A sprayer drone's HDPE tank has a 48 mm hole in its 3 mm floor, and this part makes the threaded outlet round it, joined to the tank for good and without a leak. A cap with a 60 × 3 mm thread, which starts 7 mm below the floor, presses a flat gasket of 50 to 56 mm diameter against the neck's end, 20 mm below the floor; a strainer 47 mm across passes through. The neck goes through a 78 mm hole in a plate under the tank. Inside are pesticide and a head of 0.05 bar, and the cap comes off for cleaning. We build 2,000 tanks a year.

A joint without gasket or screws means welding, and HDPE welds to HDPE. The neck is round, so it can be spun onto the floor: a flange 72 mm across and 2.5 mm thick gives the weld its area, and still passes the 78 mm hole.

The blank is injection moulded. The thread is then cut on the lathe, which spares the mould an unscrewing or split cavity. The thread runs from 8 to 19 mm, so the cap holds on 11 mm, nearly four turns. Above it lies a relief 4.5 mm wide where the tool runs out, and at the end a 1 mm lead-in.

The bore is 52 mm, so the strainer passes with room and a flat rim is left for the gasket. The wall is 4 mm at the thread's crest, and about 1.8 mm in the relief, its thinnest place. The liquid presses on the cap with only about 11 N, so the gasket's squeeze is the main load there.

The part in FreeCAD (millimetres):

```python
"""Outlet neck, drawn upside down: z = 0 is the underside of the tank's floor, and z points down from it."""

import FreeCAD as App
import Part
from FreeCAD import Vector


def turned(corners):
    """A solid of revolution about z from corners (radius, z)."""
    points = [Vector(r, 0, z) for r, z in corners]
    face = Part.Face(Part.makePolygon(points + points[:1]))
    return face.revolve(Vector(0, 0, 0), Vector(0, 0, 1), 360)


OUTLET_THREAD = 60
NECK_WALL = 4
NECK_FLANGE = 2.5
NECK_H = 20
THREAD_PITCH = 3
NECK_COLLAR = NECK_FLANGE + 1
RELIEF = 1.5 * THREAD_PITCH


def neck_moulding(thread):
    """A spigot with a flange, spin-welded over a hole in the tank."""
    r = thread / 2
    outer = turned([(0, 0), (r + 6, 0), (r + 5.9, NECK_FLANGE), (r + 0.45, NECK_FLANGE), (r + 0.2, NECK_H), (0, NECK_H)])
    hollow = Part.makeCone(r - NECK_WALL + 0.25, r - NECK_WALL, NECK_H + 2, Vector(0, 0, -1))
    return outer.cut(hollow)


def neck_profile(thread):
    """(radius, z) of the turned spigot, from its collar up: a relief, the thread and its lead-in."""
    r, relief = thread / 2, NECK_COLLAR + RELIEF
    return [(r - 2, NECK_COLLAR), (r - 2, relief), (r, relief), (r, NECK_H - 1), (r - 1, NECK_H)]


thread = OUTLET_THREAD

part = neck_moulding(thread)
part = part.cut(turned([*neck_profile(thread), (thread / 2 + 2, NECK_H), (thread / 2 + 2, NECK_COLLAR)]))

result = part.removeSplitter()
Part.show(result)
```
